Two bottom bars are needed a year for an electronics case that stands on a vehicle's deck. Each joins two plastic corner blocks. Origin: halfway between the blocks, on the bar's centreline, 10 above the deck.

- The blocks are 20 mm cubes with their centres 325 apart.
- Each block has a round peg, 4.8 across and 10 long, on the bar's centreline.
- Each also has an ear, 5.6 thick, that keys 4 deep into the bar's top, along the first 24 from the block.
- A vertical M5 rod passes through the bar 82.5 from the middle, down to a thread in the deck.
- The bar lies on the deck along its whole length and is flush with the blocks, so it keeps them apart but takes no bending.
- Indoors. The case is taken apart for service.

The blocks ask for a centre hole for their pegs and a groove for their ears. Standard 20 mm slotted profile in 6063-T6 has both along its whole length, so the bar needs only sawing and one drilled hole.

Its length is 325 - 20 = 305, face to face between the blocks. The 5.2 core takes the 4.8 pegs, and the 6.2 wide slot takes the 5.6 ears with room below them. Both push in by hand, so the case comes apart again.

One 5.5 hole, drilled in a jig, goes straight down 82.5 from the middle. It enters through the top slot and leaves through the bottom one, and gives the M5 rod 0.25 all round to find its thread. Since the deck carries the bar, I don't need a larger section.

The part in FreeCAD (millimetres):

```python
"""Stack sill: the case's bottom bar. Its length lies along Z, and Y points up."""

import FreeCAD as App
import Part
from FreeCAD import Vector

SIZE, MOUTH, LIP, WIDE, FLOOR, DEEP, CORE = 20, 6.2, 1.8, 11, 5.8, 6, 5.2
POST = 20
STACK_X = (-625, -380, -300)
Y, Z = Vector(0, 1, 0), Vector(0, 0, 1)
CLEAR = {5: 5.5}


def profile_outline(z):
    """A T-slot profile's outline."""
    points = []
    half = SIZE / 2
    shoulder = DEEP - (WIDE - FLOOR) / 2
    flank = [(MOUTH / 2, 0), (MOUTH / 2, LIP), (WIDE / 2, LIP), (WIDE / 2, shoulder), (FLOOR / 2, DEEP)]
    slot = [(-u, v) for u, v in flank] + flank[::-1]
    side = [(1 - half, 0), *slot, (half - 1, 0)]
    for quarter in range(4):
        turn = App.Rotation(Z, 90 * quarter)
        points += [turn.multVec(Vector(u, v - half, z)) for u, v in side]
    return Part.makePolygon(points + points[:1])


# a length of profile along Z, about its middle
length = STACK_X[-1] - STACK_X[0] - POST
bar = Part.Face(profile_outline(-length / 2)).extrude(Z * length)
core = Part.makeCylinder(CORE / 2, length, Vector(0, 0, -length / 2))

bore_z = STACK_X[1] - (STACK_X[0] + STACK_X[2]) / 2
bore = Part.makeCylinder(CLEAR[5] / 2, POST, Vector(0, POST / 2, bore_z), -Y)

result = bar.cut(core).cut(bore).removeSplitter()
Part.show(result)
```
